On top of a theodolite's plate this piece houses a 25 mm magnetic needle that gives bearings to within 5°, outdoors; 100 are needed a year. Heights are from the plate: the needle's top face swings at 5.8 mm on a pivot 2.02 mm thick that stands in the middle, its cap reaches 8.6 mm, and a glass 36 mm across must lie at 9.2 mm, held by a ring threaded M37 x 0.5 inside, 39 mm across, that reaches down to 6.5 mm. The plate has three M2.5 threads at radius 22.7 mm, 120° apart, one of them opposite the side where the lifter's screw enters; a 6.6 mm lifter slides on the pivot from 2 mm up, moved by an M2 screw that enters from the side at 3.7 mm and whose 6 mm head must stop 26 mm from the middle.

Anything magnetic would pull the needle, so the box is brass, turned from a disc. A bearing within 5° needs only a coarse dial. I cut 72 lines, 0.15 mm deep, on a ring at 5.8 mm, level with the needle's top, so the reading doesn't shift with the eye. Lines alone don't show which is zero, and a bearing can't be read off them, so the 2.2 mm of ring outside them carries figures 1.5 mm high every 30°. These are laser-marked, as the wall leaves a cutter little room, and the model has them only as a note. 0 stands under the telescope's front end, a quarter turn clockwise from the M2 screw as seen from above, and the figures rise anticlockwise, since the dial turns with the telescope and the needle doesn't.

Inside the ring a 26 mm well gives the needle 0.5 mm at each tip and makes room for the lifter down to a 2 mm floor. The pivot presses into a 2 mm hole there.

The wall ends at 9.2 mm as the glass's seat, bored 34 mm, with the M37 x 0.5 thread outside it. The shoulder below lies at 6 mm, 0.5 mm short of the ring, so the ring tightens on the glass.

The flange is 52 mm across. It takes the three countersunk screws, and its edge is the stop for the lifter screw's head. Under the dial the wall is 6.25 mm thick, which gives the M2 thread a long hold.

The model, in CadQuery:

```python
"""Compass box."""

from math import cos, radians, sin, tan
import cadquery as cq

CLEAR = {1.6: 1.8, 2: 2.2, 2.5: 2.7, 3: 3.2, 4: 4.3}
SUNK_HEAD = {1.6: 3, 2.5: 4.7, 3: 5.6}  # ISO 2009
ARM_ANGLES = (90, 210, 330)
TICK_ANGLE = 60
BOX_FLANGE_D = 52
BOX_FLANGE_T = 2.5
BOX_D = 38.5
BOX_BORE = 34
BOX_FLOOR = 2
BOX_SCREW_R = 22.7
BEZEL_THREAD = 37
BOX_SHOULDER = 6
GLASS_Z = 9.2
DIAL_D, DIAL_Z, DIAL_DEPTH = 26, 5.8, 0.15  # a divided ring, level with the needle
PIVOT_D = 2
LIFTER_Z = 3.7


def polar(r, angle):
    return r * cos(radians(angle)), r * sin(radians(angle))


def scale_marks(start, count, step, r, way, lengths):
    """Angle, inner and outer radius of each tick."""
    sizes = [lengths[2] if k % 10 == 0 else lengths[1] if k % 2 == 0 else lengths[0] for k in range(count)]
    return [(start + k * step, *sorted((r, r + way * size))) for k, size in enumerate(sizes)]


def ticks(marks, z, depth):
    """V-grooves in a plane."""
    half_width = 2 * depth * tan(radians(TICK_ANGLE / 2))
    grooves = []
    for angle, inner, outer in marks:
        groove = (
            cq.Workplane("YZ", origin=(inner, 0, z))
            .polyline([(-half_width, depth), (0, -depth), (half_width, depth)])
            .close()
            .extrude(outer - inner)
            .rotate((0, 0, 0), (0, 0, 1), angle)
        )
        grooves.append(groove.val())
    return cq.Compound.makeCompound(grooves)


# Laser-marked outside the lines: figures 1.5 high every 30 degrees, each the angle of its line, with 0 on +x
DIAL_MARKS = scale_marks(0, 72, 5, DIAL_D / 2 - 0.2, 1, (1.2, 2, 2))
BOX_SCREWS = [polar(BOX_SCREW_R, a + 180) for a in ARM_ANGLES]


def compass_blank():
    shoulder = BOX_SHOULDER
    edge_r = 0.5
    return (
        cq.Workplane("XZ")
        .moveTo(PIVOT_D / 2, 0)
        .lineTo(BOX_FLANGE_D / 2, 0)
        .lineTo(BOX_FLANGE_D / 2, BOX_FLANGE_T - edge_r)
        .tangentArcPoint((-edge_r, edge_r))
        .lineTo(BOX_D / 2, BOX_FLANGE_T)
        .lineTo(BOX_D / 2, shoulder)
        .lineTo((BEZEL_THREAD - 0.7) / 2, shoulder)
        .lineTo((BEZEL_THREAD - 0.7) / 2, shoulder + 1)
        .lineTo(BEZEL_THREAD / 2, shoulder + 1)
        .lineTo(BEZEL_THREAD / 2, GLASS_Z - 0.35)
        .lineTo((BEZEL_THREAD - 0.7) / 2, GLASS_Z)
        .lineTo(BOX_BORE / 2, GLASS_Z)
        .lineTo(BOX_BORE / 2, DIAL_Z)
        .lineTo(DIAL_D / 2, DIAL_Z)
        .lineTo(DIAL_D / 2, BOX_FLOOR)
        .lineTo(PIVOT_D / 2, BOX_FLOOR)
        .close()
        .revolve(360, (0, 0, 0), (0, 1, 0))
    )


box = (
    compass_blank()
    .copyWorkplane(cq.Workplane("XY", origin=(0, 0, BOX_FLANGE_T)))
    .pushPoints(BOX_SCREWS)
    .cskHole(CLEAR[2.5], SUNK_HEAD[2.5], 90)
)
lifter_hole = cq.Workplane("XZ", origin=(0, 0, LIFTER_Z)).circle(2 / 2).extrude(-BOX_D)

result = box.cut(lifter_hole).cut(ticks(DIAL_MARKS, DIAL_Z, DIAL_DEPTH))
```
